Background: a belt shaft in a robot arm hangs in a holder, and its lower ball bearing is pushed in from below. It must be kept from moving down.

Requirements:
- Bearing 6201: 32 mm outside, flush with the holder's lower face. Its inner ring, 18.4 mm outside, turns with the shaft.
- Holder: a round boss 47 mm across, with three M3 threads on a 40 mm circle.
- A pinion with a 32 mm flange turns 3 mm below the boss. Its belt's upper edge runs 5 mm below the boss, and passes under the screws.
- Load: the weight of shaft and pulleys, and small side pushes of the belts.
- Removable with a hand key.
- 600 a year, in a dry, closed arm.

With only 3 mm between boss and pinion, the retainer has to be thin. A 1.5 mm ring of mild steel leaves the other half free. It is laser-cut, tumbled and zinc-plated.

The 28 mm bore covers the bearing's outer ring by 2 mm all round and stays nearly 5 mm clear of the turning inner ring. The outside matches the boss at 47 mm, so nothing sticks out.

Three 3.4 mm holes on the 40 mm circle take button-head M3 screws. Their heads are 1.65 mm high, so with the ring they reach 3.15 mm below the boss. That is lower than the pinion's top, but they stand outside its 32 mm flange, and 1.85 mm above the belt. Since the bearing sits flush, the ring clamps flat on the boss. It stops the bearing but does not squeeze it: a 6201 may be up to 0.12 mm narrower than its 10 mm, and can drop by that and by whatever its seat is cut too deep. The weight keeps it down on the ring, and the belts have 1 mm to each flange, so this little play does no harm.

The part in FreeCAD (millimetres):

```python
"""Bearing retainer. z = 0 is its lower face; its top, at z = 1.5, lies against the boss."""

import math
import FreeCAD as App
import Part
from FreeCAD import Vector

CLEAR = {3: 3.4, 4: 4.5, 5: 5.5, 6: 6.6, 8: 9, 10: 11}


def circle(d, count, z, start=0):
    return [Vector(d / 2 * math.cos(a), d / 2 * math.sin(a), z) for a in (math.radians(start + 360 * k / count) for k in range(count))]


LOWER_BEARING = (32, 10, 18.4)
HOLDER_BOSSES = (47, 35)
RETAINER_T = 1.5
RETAINER_CIRCLE = 40
RETAINER_HOLES = circle(RETAINER_CIRCLE, 3, 0, 90)


def retainer_blank():
    disc = Part.makeCylinder(HOLDER_BOSSES[0] / 2, RETAINER_T)
    bore = Part.makeCylinder((LOWER_BEARING[0] - 4) / 2, RETAINER_T)
    return disc.cut(bore)


part = retainer_blank()
for p in RETAINER_HOLES:
    part = part.cut(Part.makeCylinder(CLEAR[3] / 2, RETAINER_T, p))

result = part
Part.show(result)
```
